This tray carries a drone's front electronics, 0.5 kg in all, below a removable canopy. Datum: middle of the frame's front face (80 high); sizes run ahead, sideways, up.
- Frame: M5 screws at ±116 sideways, ±28 up. The joint is bedded on silicone.
- Canopy: 2.5 wall, sides leaning in by 1.5 degrees. Drawn on down to 16 below datum, its half width is 119.5 at the frame, 114 from 10 to 129 ahead, then 96 at 154 and 36 at 173. Its rim is 41 up at 36 ahead and 4 up from 145. The seal between takes gaps of 2.5 to 4.5; at the ears it turns out over their tops and runs on along the frame's top.
- Canopy screws, 2.9 tapping, need seats at (142, ±60, 32.5), (94, ±84, 43.5) and (46, ±84, 58.5).
- Electronics deck: same screws, seats at (116, ±62, -11) and (24, ±62, -11).
- Camera front, 92 x 18 with a 2.9 rubber sleeve, looks out 18 below datum.
- Two 8 mm lead grommets in the floor at (36, ±40).
- Sun, spray, 2 g landings. 400 a year.

Ten screw seats at four heights, a floor, a window and mounting ears would be many pieces in sheet metal. One moulding gives them all, and 400 a year justifies the tool. ASA stands sunlight without paint.

The wall is 2.5, with 1.5 degrees of draft. The sides rise 7 above the canopy's rim, inside it, so the seal has a face to press on. But tray and canopy lean towards each other: the gap is 4.5 at the front, and with one inset all round it would narrow to 2.2 at the sides' top edge near the frame, 0.3 less than the seal takes. So the two straight sides stand 0.3 further in, which leaves 2.5 there.

The posts are 7 across at the top and widen by 2 degrees a side. The tallest is 100 long, so each is cored from below to within 12 of its top. That leaves walls of about 2 and avoids deep sink marks. Pilot holes of 2.3 take the tapping screws.

The window is about 97 x 23 where it passes the wall and widens forward, so it squeezes the camera's sleeve all round and lets its slide draw out. The ears are 3.6 to 4.4 thick for the M5 screws, and a second slide forms them.

At the rear the floor passes 0.5 below the frame's lower edge and leaves a slit about 200 long. A bed on the frame's face alone would let spray in there, so the silicone runs along the slit too, as a bead laid from below in the corner between the floor's end and the frame's underside.

CAD program (CadQuery, mm):

```python
"""Nose tray. Ahead is -x and up is +z; the brief's datum lies at (-190, 0, 458)."""

import math
import cadquery as cq

ARM_Z = 458
CLEAR = {3: 3.4, 4: 4.5, 5: 5.5, 6: 6.6, 8: 9}
FRAME = 190  # centre to the outer face of a rail
RAIL_H = 80
FRAME_TOP, FRAME_BOTTOM = ARM_Z + RAIL_H / 2, ARM_Z - RAIL_H / 2
CLIP_AT = 116
SCREW_ROW = 28
SHELL_WALL, SHELL_ROOT, DRAFT = 2.5, 1.3, 1.5
CANOPY_PLAN = [(36, -363), (96, -344), (114, -319), (114, -200), (137, -158), (122, -139)]
CANOPY_RIM = [(-400, 462), (-335, 462), (-226, 499), (-120, 499)]
CANOPY_LAP = 7
CANOPY_SCREWS = [(-332, 60, 493), (-284, 84, 504), (-236, 84, 519)]  # x, y, height under the screw's head; the post ends a canopy wall lower
NOSE_FLOOR, NOSE_IN, NOSE_ROUND, EAR_T, EAR_OUT, EAR_DRAFT = 415, 6.5, 9, 3.6, 124, 0.6
NOSE_SIDE_IN = 0.3  # the straight sides stand so much further in, to leave the seal 2.5 at their top edge
WINDOW_W, WINDOW_H, WINDOW_Z = 96, 22, 440
DECK_Z = 447
DECK_POSTS = [(-306, 62), (-214, 62)]
PUMP_LEAD_HOLE, PUMP_LEAD_HOLE_D = (-226, 40), 8
UP, DOWN = (0, 0, 1), (0, 0, -1)
SIGNS = (1, -1)


def tan(angle):
    return math.tan(math.radians(angle))


def four(x, y):
    return [(x, y), (-x, y), (-x, -y), (x, -y)]


def across(half):
    """A half outline and its mirror image in the first coordinate."""
    return [*half, *[(-p[0], p[1]) for p in half[::-1]]]


def plan(half):
    """A half outline given as (half width, x), as a whole outline in x and y."""
    return [*[(x, y) for y, x in half], *[(x, -y) for y, x in half[::-1]]]


def prism(plane, points, reach=600):
    """An outline drawn through both ways."""
    return cq.Workplane(plane).polyline(points).close().extrude(reach, both=True)


def peg(at, d, height, way=UP, draft=0):
    """A round boss or hole from a point, narrowing by its draft."""
    if draft:
        return cq.Solid.makeCone(d / 2, d / 2 - height * tan(draft), height, cq.Vector(*at), cq.Vector(*way))
    return cq.Solid.makeCylinder(d / 2, height, cq.Vector(*at), cq.Vector(*way))


def below_rim(lift=0):
    """All that lies under the canopy's lower edge."""
    return prism("XZ", [*[(x, z + lift) for x, z in CANOPY_RIM], (CANOPY_RIM[-1][0], 300), (CANOPY_RIM[0][0], 300)])


CANOPY_SEATS = [(x, s * y, z) for x, y, z in CANOPY_SCREWS for s in SIGNS]
DECK_SEATS = [(x, s * y, DECK_Z) for x, y in DECK_POSTS for s in SIGNS]
NOSE_POSTS = [(x, y, z - SHELL_WALL) for x, y, z in CANOPY_SEATS] + DECK_SEATS
POST_CORE_END = 12  # the posts are cored from below up to this much under their tops
EAR_SCREWS = four(CLIP_AT, SCREW_ROW)


def nose_body(inset=0):
    """The black tray under the canopy, drawn on past its rim and its open rear end."""
    side = CANOPY_PLAN[2][0] - NOSE_SIDE_IN
    half = [*CANOPY_PLAN[:2], (side, CANOPY_PLAN[2][1]), (side, 40 - FRAME)]
    height = 100  # from the centres of the floor's rounding to the top
    top = NOSE_FLOOR + NOSE_ROUND + height
    radius = NOSE_ROUND - inset
    top_offset = -NOSE_IN - NOSE_ROUND - 2 + height * tan(DRAFT) + radius / math.cos(math.radians(DRAFT))
    return (
        cq.Workplane("XY", origin=(0, 0, top))
        .polyline(plan(half))
        .close()
        .offset2D(top_offset, "intersection")
        .extrude(NOSE_FLOOR + inset - top, taper=DRAFT)
        .edges("not >Z")
        .fillet(radius)
    )


def window(start, length):
    """The camera's window, widening to the front."""
    return (
        cq.Workplane(cq.Plane((start, 0, WINDOW_Z), (0, 1, 0), (-1, 0, 0)))
        .placeSketch(cq.Sketch().rect(WINDOW_W, WINDOW_H).vertices().fillet(6))
        .extrude(length, taper=-DRAFT)
    )


def ear_face(z):
    return -FRAME - EAR_T - (z - FRAME_BOTTOM - 4) * tan(EAR_DRAFT)


ears = prism(
    "XZ",
    [
        (-FRAME, FRAME_BOTTOM + 4),
        (-FRAME - EAR_T, FRAME_BOTTOM + 4),
        (ear_face(FRAME_TOP - 1), FRAME_TOP - 1),
        (-FRAME, FRAME_TOP - 1),
    ],
).intersect(prism("YZ", across([(EAR_OUT, FRAME_BOTTOM), (EAR_OUT + 2, FRAME_TOP)])))

ear_root = CANOPY_PLAN[2][0] - NOSE_IN
behind = cq.Workplane("YZ", origin=(-FRAME, 0, 0)).rect(1200, 1200).extrude(200)
tray = (
    nose_body()
    .union(ears)
    .edges(
        cq.selectors.NearestToPointSelector((ear_face(ARM_Z), -ear_root, ARM_Z))
        + cq.selectors.NearestToPointSelector((ear_face(ARM_Z), ear_root, ARM_Z))
    )
    .fillet(SHELL_ROOT)
    .cut(nose_body(SHELL_WALL))
    .intersect(below_rim(CANOPY_LAP))
    .cut(behind)  # a bead of silicone shuts the slit between the floor's end and the frame
    .cut(window(-335, 40))
)

for x, y, z in NOSE_POSTS:
    foot = cq.selectors.BoxSelector((x - 7, y - 7, NOSE_FLOOR + 2), (x + 7, y + 7, NOSE_FLOOR + NOSE_ROUND))
    tray = (
        tray.union(peg((x, y, z), 7, z - NOSE_FLOOR - 1, DOWN, draft=-2))
        .edges(foot)
        .fillet(SHELL_ROOT)
        .cut(peg((x, y, z - POST_CORE_END), 3.6, z - NOSE_FLOOR, DOWN, draft=-2))
        .cut(peg((x, y, z), 2.3, 9, DOWN))
    )
for s in SIGNS:
    tray = tray.cut(peg((PUMP_LEAD_HOLE[0], s * PUMP_LEAD_HOLE[1], NOSE_FLOOR), PUMP_LEAD_HOLE_D, SHELL_WALL))
for y, z in EAR_SCREWS:
    tray = tray.cut(peg((-FRAME, y, ARM_Z + z), CLEAR[5], EAR_T + 1, (-1, 0, 0)))

result = tray
```
